This half boot carries a toy robot's wheel drive; an inner half closes it on the leg's vertical seam. Measure outward from the seam, up from the floor, and ahead of or behind the shin's centre line.

Inside:
- Gearbox: side face 9.2 out, two Ø3 pegs standing 2.5 from it, at 11 behind, height 30, and 20 ahead, height 23. Its top is at 34.7. Its axle, 28 behind at height 15, carries a Ø30 wheel from 10 to 18 out, its 2.5 mm rubber tyre included.
- Toe roller: Ø20 on a Ø3 pin that ends 30 out, 56 ahead, height 10.
- Sole plate: closes the underside from 67.8 ahead to 42.8 behind, 21.8 out. Its flanges, from 42 ahead to 12 behind, reach 23.5 out at heights 5.7 to 7.1.
- Motor leads: two, which come down 6.3 ahead of the knee's pin; a cable tie holds them under a rib at height 92, 9 ahead.

Above:
- Knee: Ø4 pin at height 120, in a thigh that is open to 14.3 out and carries a Ø24 cap from 21.8 out.
- Link: 6 thick, on a Ø5 pin that ends 12 out, 12.5 behind the knee.

Outside: a Ø22 cap, height 71, seated 29 out, spigot Ø10.4.

The 1 kg robot lands on its boots from 850 mm. 100,000 a year.

Landing on the wheels is the hard case, so I plan the load's path first. A 1 mm shelf with two webs lies 0.1 mm above the gearbox and backs it. Behind the wheel, a bar under the heel hangs 1.6 mm over the floor; once tyre and axle together give that much, most of it in the tyre, the shell itself takes the blow.

ABS, moulded as a half shell with a 2 mm wall, suits this: tubes, ribs and bosses all rise from the outer wall toward the seam, as the mould opens. Two tubes with Ø3.2 bores locate the gearbox by its pegs, without screws. A blind tube traps the roller's pin.

The shell ends upward in a tongue, 14 mm out, which enters the thigh with 0.3 mm to spare. It holds a free Ø4.4 bore for the knee's pin, a slot for the link and a bore for the link's pin.

The cap sits in a recess with a socket for its spigot. Five bosses take screws from the inner half, so the outer face stays clean.

CAD program (FreeCAD, mm):

```python
"""Left boot outer. X points to the back from the shin's centre line, Y up from the floor, Z outward from the seam."""

import FreeCAD as App
import Part
from FreeCAD import Vector
from math import atan2, copysign, cos, degrees, hypot, pi, radians, sin, tan

WALL = 2
RIB = 1
DRAFT, RIB_DRAFT, DEEP_DRAFT = 1.5, 0.6, 0.52  # degrees
ROOT, REACH = 0.5, 45  # a body starts this far below the parting and is trimmed there; ribs run this high and end in the wall
PILOT_D = 2.1
BOSS_D = 5.3
SPIGOT = 1.2
PILOT_DEPTH = 22
RELIEF_D = 3.6
KNEE_Z = 120
CASE = [(-6, -10.4), (55.2, -10.4), (55.2, 19.7), (5, 19.7), (-10.4, 6), (-10.4, -6)]
CASE_HALF = 9.2
CASE_PEGS = [(17, 15), (48, 8)]
PEG_D = 3
LINK_OFF = 12.5
LINK_HALF = 3
KNEE_PIN = (4, 40)
LINK_PIN = (5, 24)
TONGUE_SIDE, TONGUE_HALF = [(-11, 108), (16.5, 108), (16.6, 122.5), (13, 127), (-4, 128.5), (-11, 121)], 14
KNEE_CAP, SHIN_CAP = (24, 15, 5), (22, 13, 7.5)  # diameter, that of its face, height
CAP_SPIGOT, CAP_SOCKET, CAP_BOSS = (10.4, 7.4, 4), 4.5, 13.6  # outside, inside, length; its socket is deeper, for glue and gate
KNEE_CAP_SEAT, SHIN_CAP_Z, SHIN_CAP_SEAT = 21.8, 71, 29
SHIN = [(30, -46, 46, 33.3, 3.2), (50, -45, 43, 33.3, 3), (65, -36.5, 37.5, 32, 2.7), (82, -30, 31, 29, 2.6), (95, -26, 26.5, 25.6, 2.6), (108, -22.3, 22.5, 22, 2.8), (112.5, -20.5, 21, 20.8, 3)]
SHIN_PANEL, SHIN_PANEL_RISE = [(-9, 106), (-13, 95), (-17, 80), (-23, 62), (-29, 36)], 1  # its front edge; the rear one is its mirror image
FOOT = [(3, -78, 50, 35.3, -38), (6, -79.5, 51, 36.5, -38), (33, -78, 50, 36.8, -38), (44.5, -65, 46, 32, -34), (52, -45.5, 38, 24, -28)]  # the last figure: where it is widest
FOOT_FULL = (2.3, 4.5)  # toe, heel
TOE_BAND, TOE_BAND_RISE = [(-90, 33.6), (-50, 33.6), (-40, 37), (-48, 44), (-90, 44)], 0.8
GUARD = [(88.5, 2.4, 1.2, -31, -26), (95.5, 10.5, 4.6, -35, -22.5), (103, 14.5, 4.7, -34.6, -18.5), (114, 16.5, 4.8, -33.4, -17), (124, 11, 6, -27.5, -20)]
GUARD_BACK = [(-23, 112.2), (0, 112.2), (0, 130), (-24.7, 130)]
INSTEP, INSTEP_RIBS = [(49, 10.5, 6.5, -49.5, -38), (61.5, 10.3, 6.3, -42.5, -33), (66, 7, 5, -37.3, -32)], (56, 58.5, 61, 63.5, 65.6)
LADDER, LADDER_HALF = [(-50.2, 49), (-43.1, 61.9), (-37.9, 66.6), (-35.8, 68.4)], 4.5  # a ribbed strip that stands on the instep
BUMPER = [(3.1, 22, 19.5, -79.6, -72), (9.5, 15, 12.5, -80.8, -74), (10.7, 14, 12, -79.4, -74)]
BOOT_SCREWS = [(-22.5, 82), (-70, 19.5), (19, 82), (33, 45), (14, 103)]
BOOT_RELIEF = (-9, 92)
AXLE_AT = (28, 15)
WHEEL_Z = (10, 18)
HEEL_BAR = (1.6, 4, 16)  # it meets the floor before a landing overloads the axle: height over the floor, length, half width
ROLLER_AT, ROLLER_PIN = (-56, 10), (3, 60)
SOLE = (-68, 43, 22)
SOLE_FLANGE = (-42, 12, 5.7, 7.1)


def slope(angle):
    return tan(radians(angle))


def grown(points, by):
    """A polygon with its sides moved out."""
    ahead, out = [*points[1:], points[0]], []
    way = copysign(1, sum(p[0] * q[1] - q[0] * p[1] for p, q in zip(points, ahead)))
    normals = [Vector(q[1] - p[1], p[0] - q[0], 0).normalize() * way for p, q in zip(points, ahead)]
    for p, a, b in zip(points, [normals[-1], *normals], normals):
        shift = (a + b) * (by / (1 + a.dot(b)))
        out.append((p[0] + shift.x, p[1] + shift.y))
    return out


def curve(points, count):
    """Points at even steps on a spline."""
    line = Part.BSplineCurve()
    line.interpolate([Vector(x, y, 0) for x, y in points])
    return [(p.x, p.y) for p in line.toShape().discretize(count + 1)]


def polygon(points):
    """A closed wire with straight sides."""
    return Part.makePolygon([Vector(*p) for p in [*points, points[0]]])


def prism(points, z0, z1, draft=0.0):
    """A polygon at z0, carried to z1; it grows on the way by the draft."""
    low, high = [(*p, z0) for p in points], [(*p, z1) for p in grown(points, abs(z1 - z0) * slope(draft))]
    sides = [[low[k - 1], low[k], high[k], high[k - 1]] for k in range(len(points))]
    solid = Part.makeSolid(Part.Shell([Part.Face(polygon(corners)) for corners in (low, high, *sides)]))
    if solid.Volume < 0:
        solid.reverse()
    return solid


def slab(x0, x1, y0, y1, z0, z1, draft=0.0):
    return prism([(x0, y0), (x1, y0), (x1, y1), (x0, y1)], z0, z1, draft)


def post(x, y, d, z0, z1, draft=0.0):
    """A round of diameter d at z0, carried to z1; it grows on the way by the draft."""
    high = z1 - z0
    solid = Part.makeCone(d / 2, d / 2 + high * slope(draft), high) if draft else Part.makeCylinder(d / 2, high)
    solid.Placement = App.Placement(Vector(x, y, z0), App.Rotation(Vector(0, 0, 1), degrees(atan2(0.8, 0.6))))
    return solid


def turned(profile):
    """A profile of (radius, place along the axis), revolved about Z."""
    return Part.Face(polygon([(r, 0, along) for r, along in profile])).revolve(Vector(0, 0, 0), Vector(0, 0, 1), 360)


def rod(d, start, end):
    """A round bar along X."""
    side = polygon([(start, 0, 0), (start, 0, -d / 2), (end, 0, -d / 2), (end, 0, 0)])
    return Part.Face(side).revolve(Vector(0, 0, 0), Vector(1, 0, 0), 360)


def clamped_spline(points, start, end):
    """A cubic spline that passes the points at whole parameters, with the given derivatives at its ends."""
    last = len(points) - 1
    factors, rates = [0], [start]
    for i in range(1, last):
        factors.append(1 / (4 - factors[-1]))
        rates.append(((points[i + 1] - points[i - 1]) * 3 - rates[-1]) * factors[-1])
    rates.append(end)
    for i in range(last - 1, 0, -1):
        rates[i] = rates[i] - rates[i + 1] * factors[i]
    after = [p + r * (1 / 3) for p, r in zip(points, rates)]
    before = [p - r * (1 / 3) for p, r in zip(points, rates)]
    poles = [points[0], after[0], *(after[i] * 2 - before[i + 1] for i in range(1, last)), before[-1], points[-1]]
    spline = Part.BSplineCurve()
    spline.buildFromPolesMultsKnots(poles, [4] + [1] * (last - 1) + [4], [float(k) for k in range(last + 1)], False, 3)
    return spline.toShape()


def arch(y, x0, x1, height, n, widest, root, lean):
    """Half a section across Y, from x0 over its widest point to x1. n: 2 an ellipse, 5 nearly square."""
    fine = []
    for k in range(201):
        end, power = (x1, n[1]) if k < 100 else (x0, n[0])
        rise = abs(sin(k * pi / 200)) ** (2 / power) if 0 < k < 200 else 0
        reach = (abs(end - widest) - slope(DRAFT) * height * rise) * abs(cos(k * pi / 200)) ** (2 / power)
        z = rise * (height + root) - root
        fine.append(Vector(widest + copysign(reach, end - widest), y + lean * z, z))
    run = [0]
    for a, b in zip(fine, fine[1:]):
        run.append(run[-1] + (b - a).Length)
    points = [fine[0]]
    for k in range(1, 18):
        s = run[-1] * k / 18
        i = sum(r <= s for r in run) - 1
        points.append(fine[i] + (fine[i + 1] - fine[i]) * ((s - run[i]) / (run[i + 1] - run[i])))
    points.append(fine[-1])
    ways = [Vector(-slope(DRAFT), way * lean, way).normalize() * (run[-1] / 18) for way in (1, -1)]
    return Part.Wire([clamped_spline(points, *ways), Part.makeLine(points[-1], points[0])])


def even(rows, count=14):
    """Rows at even steps, on curves that pass through the given ones and never overshoot them."""
    steps = [hypot(b[0] - a[0], max(abs(v - u) for u, v in zip(a[1:4], b[1:4]))) for a, b in zip(rows, rows[1:])]
    rates = [[(v - u) / h for u, v in zip(a, b)] for a, b, h in zip(rows, rows[1:], steps)]
    slopes = [rates[0], *([2 * p * q / (p + q) if p * q > 0 else 0 for p, q in zip(a, b)] for a, b in zip(rates, rates[1:])), rates[-1]]
    for i in range(count):
        s, k = i * sum(steps) / (count - 1), 0
        while k < len(steps) - 1 and s > steps[k]:
            s, k = s - steps[k], k + 1
        t, h = s / steps[k], steps[k]
        yield [(1 + 2 * t) * (1 - t) ** 2 * a + t * (1 - t) ** 2 * h * p + t * t * (3 - 2 * t) * b + t * t * (t - 1) * h * q for a, b, p, q in zip(rows[k], rows[k + 1], slopes[k], slopes[k + 1])]


def body(rows, inset=0.0, root=ROOT, ruled=False, lean=(1, -1)):
    """Half a body along Y through rows (y, x0, x1, height, fullness at x0, at x1, widest x); its end faces lean in for draft."""
    rows, moved = [list(r) for r in (rows if ruled else even(rows))], []
    for k, r in enumerate(rows):
        a, b = rows[max(k - 1, 0)], rows[min(k + 1, len(rows) - 1)]
        tilt = [atan2(b[i] - a[i], b[0] - a[0]) for i in (1, 2, 3)]
        along = inset * sin(tilt[2] / 2 + (tilt[1] - tilt[0]) / 4)
        across = [(inset - way * along * sin(t)) / cos(t) for t, way in zip(tilt, (-1, 1, 1))]
        moved.append([r[0] + along, r[1] + across[0], r[2] - across[1], r[3] - across[2], *r[4:]])
    for end, inner, way in ((0, 1, 1), (-1, -2, -1)):
        y = rows[end][0] + way * inset
        while (moved[inner][0] - y) * way < 0.5:
            del moved[end]
        share = (y - moved[end][0]) / (moved[inner][0] - moved[end][0])
        moved[end] = [u + (v - u) * share for u, v in zip(moved[end], moved[inner])]
    leans = [slope(1) * (lean[0] + (lean[1] - lean[0]) * (r[0] - moved[0][0]) / (moved[-1][0] - moved[0][0])) for r in moved]
    return Part.makeLoft([arch(*r[:4], r[4:6], r[6], root, k) for r, k in zip(moved, leans)], True, ruled, False, 8)


def plain(rows):
    """Rows for body() from (y, x0, x1, height, fullness)."""
    return [(*r[:4], r[4], r[4], (r[1] + r[2]) / 2) for r in rows]


def facets(rows, inset=0.0):
    """A faceted boss across a leg's seam, from rows (y, half width at its root, at its ridge, x of the ridge, x of the root); its end faces lean in for draft."""
    wires = []
    for k, (y, wide, narrow, ridge, root) in enumerate(rows):
        way = (k == 0) - (k == len(rows) - 1)
        corners = [(root, -1), (root - 0.03 * wide, wide - inset), (ridge + inset + 0.05 * narrow, narrow - 0.6 * inset), (ridge + inset, -1)]
        wires.append(polygon([(x, y + way * (inset + z * slope(DRAFT)), z) for x, z in corners]))
    return Part.makeLoft(wires, True, True)


def above(z=0.0):
    return slab(-200, 200, -100, 400, z, 100)


def one(shape):
    """The solid that a boolean leaves."""
    return max(shape.Solids, key=lambda s: s.Volume)


def rib(x0, x1, y0, y1, z0=-1.0):
    """A rib that hangs from the inside of a shell down to z0."""
    return slab(x0, x1, y0, y1, z0, REACH, DEEP_DRAFT)


def tube(x, y, d, bore, z0, deep=REACH):
    """A hollow post that hangs from the inside of a shell down to z0."""
    return one(post(x, y, d, z0, REACH, RIB_DRAFT).cut(post(x, y, bore, z0 - 0.01, min(z0 + deep, REACH + 1), -RIB_DRAFT)))


def level(skin, x, y):
    """How high a skin stands over a point of the parting."""
    line = Part.makeLine(Vector(x, y, 0), Vector(x, y, 100))
    return max((v.Z for v in line.common(skin).Vertexes), default=0)


def panel(skin, lifted, strokes, bevel):
    """A raised panel with a bevelled edge: the part of the lifted skin inside an outline of strokes."""
    points = [p for stroke in strokes for p in stroke[:-1]]
    starts = [0]
    for stroke in strokes:
        starts.append(starts[-1] + len(stroke) - 1)
    foot = [(*p, level(skin, *p) - 0.2) for p in grown(points, bevel)]
    crest = [(*p, level(lifted, *p) + 0.2) for p in points]
    rings = [[(x, y, 1) for x, y, _ in foot], foot, crest, [(x, y, REACH) for x, y, _ in crest]]
    wires = []
    for ring in rings:
        edges = []
        for a, b in zip(starts, starts[1:]):
            line = Part.BSplineCurve()
            line.interpolate(Points=[Vector(*p) for p in [*ring, ring[0]][a:b + 1]], Parameters=[float(k) for k in range(b - a + 1)])
            edges.append(line.toShape())
        wires.append(Part.Wire(edges))
    return one(lifted.common(Part.makeLoft(wires, True, True)))


def bosses(places):
    """Bosses for tapping screws."""
    return [tube(x, y, BOSS_D, PILOT_D, -1, PILOT_DEPTH) for x, y in places]


def relief_post(place):
    """A rib square to X, with a fin that stiffens it; leads pass through a notch at its foot."""
    ribs = [rib(-RIB / 2, RIB / 2, -4.5, 4.5), rib(-4, 4, -RIB / 2, RIB / 2, RELIEF_D - 0.4)]
    return [r.transformed(place.toMatrix()) for r in ribs]


def relief_notch(place):
    return rod(RELIEF_D, -RIB, RIB).transformed(place.toMatrix())


def spigots(places):
    """The ends of the bosses, which stand out of the parting and set the two halves to each other."""
    spigot = turned([(PILOT_D / 2 + 0.1, -SPIGOT), (BOSS_D / 2 - 0.45, -SPIGOT), (BOSS_D / 2 - 0.15, 0.3 - SPIGOT), (BOSS_D / 2 - 0.15, 0), (PILOT_D / 2 + 0.1, 0)])
    return [spigot.translated(Vector(x, y, 0)) for x, y in places]


def cap_socket(y, seat):
    return post(0, y, CAP_SPIGOT[0] + 0.02, seat - CAP_SOCKET, REACH, RIB_DRAFT)


def foot(inset):
    return body([(y, x0, x1, half, *FOOT_FULL, widest) for y, x0, x1, half, widest in FOOT], inset, ruled=True, lean=(0.7, -1))


def tongue(inset):
    return prism(grown(TONGUE_SIDE, -inset), -0.3, TONGUE_HALF - inset, -1)


def boot_room(inset=WALL):
    neck = slab(TONGUE_SIDE[0][0] + inset + 0.5, TONGUE_SIDE[1][0] - inset - 0.5, SHIN[-1][0] - 7, SHIN[-1][0] + 2, -0.4, TONGUE_HALF - inset - 0.5, -1)
    guard = facets(GUARD[1:], inset).cut(prism(grown(GUARD_BACK, inset), -2, 20, 1))
    return one(foot(inset).fuse([body(plain(SHIN), inset, root=0.8), tongue(inset), neck, one(guard), facets(INSTEP[:2], inset + 0.5)]))


def ladder():
    """The strip on the instep, with a V groove between each two rungs."""
    grooves = []
    for y in INSTEP_RIBS:
        a, b = next((Vector(*a, 0), Vector(*b, 0)) for a, b in zip(LADDER, LADDER[1:]) if y < b[1])
        place = App.Placement(a + (b - a) * ((y - a.y) / (b.y - a.y)), App.Rotation(Vector(0, 0, 1), degrees(atan2((b - a).y, (b - a).x))))
        grooves.append(prism([(0, -0.5), (0.7, 0.4), (-0.7, 0.4)], -2, LADDER_HALF + 1, 0.8).transformed(place.toMatrix()))
    return one(prism([*LADDER, *[(x + 1.6, y - 1) for x, y in LADDER[::-1]]], -1, LADDER_HALF, -1).cut(grooves))


def boot_skin():
    lifted, front = body(plain(SHIN), -SHIN_PANEL_RISE, root=0.8), curve(SHIN_PANEL, 6)
    back, shin = [(-x, y) for x, y in front[::-1]], body(plain(SHIN), 0, root=0.8)
    side = panel(shin, lifted, [front, curve([front[-1], back[0]], 4), back, curve([back[-1], front[0]], 2)], 1)
    toe_band = one(foot(-TOE_BAND_RISE).common(prism(TOE_BAND, -1, 40, -1)))
    guard = facets(GUARD).cut(prism(GUARD_BACK, -2, 20, 1))
    (over, long, half), heel = HEEL_BAR, SOLE[1] + 0.5
    skin = foot(0)
    for shape in (shin, side, toe_band, tongue(0), guard, facets(INSTEP), ladder(), facets(BUMPER), slab(heel, heel + long, over, FOOT[0][0] + 1, -1, half, -1)):
        skin = skin.fuse(shape)
    return skin.common(above()).removeSplitter()


BOOT_PEGS = [(AXLE_AT[0] - u, AXLE_AT[1] + v) for u, v in CASE_PEGS]
LINK_FOOT = (LINK_OFF, KNEE_Z)
LEG_RELIEF = App.Placement(Vector(*BOOT_RELIEF, 0), App.Rotation(Vector(0, 0, 1), -90))


def boot_ribs():
    """Tubes locate the gearbox by its pegs; a shelf with two webs backs it over the axle, and takes the load of the wheels."""
    (start, end, _, top), shelf, corner = SOLE_FLANGE, AXLE_AT[1] + CASE[3][1] + 0.1, AXLE_AT[0] - CASE[3][0]
    backing = [rib(corner - 10, 55, shelf, shelf + RIB), *(rib(x, x + RIB, shelf + RIB / 2, shelf + 21) for x in (corner - 9.5, corner - RIB))]
    caps = [post(0, SHIN_CAP_Z, SHIN_CAP[0] + 3.6, SHIN_CAP_SEAT - 2.6, REACH, 2), post(0, SHIN_CAP_Z, CAP_BOSS, SHIN_CAP_SEAT - CAP_SOCKET - 1.5, REACH, 2)]
    return [*[tube(x, y, PEG_D + 2.6, PEG_D + 0.2, CASE_HALF + 0.1, 30) for x, y in BOOT_PEGS], *backing, tube(*ROLLER_AT, 6, ROLLER_PIN[0] + 0.3, WHEEL_Z[1] + 0.3, ROLLER_PIN[1] / 2 - WHEEL_Z[1]),
            post(0, KNEE_Z, 7.4, -1, REACH, RIB_DRAFT), post(*LINK_FOOT, 8, LINK_HALF + 0.2, REACH, RIB_DRAFT), *caps, rib(start, end, top + 0.25, top + 0.25 + RIB, SOLE[2] - 1), *relief_post(LEG_RELIEF)]


def boot_recesses():
    """The seat and socket of the shin's cap, and room for the knee's cap, which sits on the thigh."""
    return [post(0, SHIN_CAP_Z, SHIN_CAP[0] + 0.3, SHIN_CAP_SEAT, REACH, 2), cap_socket(SHIN_CAP_Z, SHIN_CAP_SEAT), post(0, KNEE_Z, KNEE_CAP[0] + 1, KNEE_CAP_SEAT - 0.6, REACH, 2)]


def sole_outline():
    """Its ends lean back from the boot's seam, where the halves of the mould shut."""
    (front, back, half), lean = SOLE, SOLE[2] * slope(3)
    return [(front, 0), (front + lean, -half), (back - lean, -half), (back, 0), (back - lean, half), (front + lean, half)]


def boot_notches():
    """The sole's opening, the slots for link and cable, and the bores of the knee's pins."""
    x, y = LINK_FOOT
    upright = App.Placement(Vector(0, 0, 0), App.Rotation(Vector(1, 0, 0), 90))
    opening = prism(sole_outline(), -SOLE_FLANGE[2] - 0.5, 0).transformed(upright.toMatrix())
    return [opening, slab(x - 5.3, x + 8, y - 5.3, y + 10, -1, LINK_HALF + 0.3, -3.5), slab(-8.8, -4.2, KNEE_Z - 1, KNEE_Z + 12, -1, 3, -1), relief_notch(LEG_RELIEF),
            post(0, KNEE_Z, KNEE_PIN[0] + 0.38, -1, TONGUE_HALF + 1, -DEEP_DRAFT), post(x, y, LINK_PIN[0] + 0.2, LINK_HALF, LINK_PIN[1] / 2 + 0.2, -DEEP_DRAFT)]


def boot_shell():
    room = boot_room().cut(boot_ribs())
    return boot_skin().cut(room.Solids).cut([*boot_recesses(), *boot_notches()])


def make_left_boot_outer():
    room, upper = boot_room(WALL / 2), above()
    shell = boot_shell().fuse([one(boss.common(room).common(upper)) for boss in bosses(BOOT_SCREWS)])
    return shell.fuse(spigots(BOOT_SCREWS)).removeSplitter()


result = make_left_boot_outer()
Part.show(result)
```
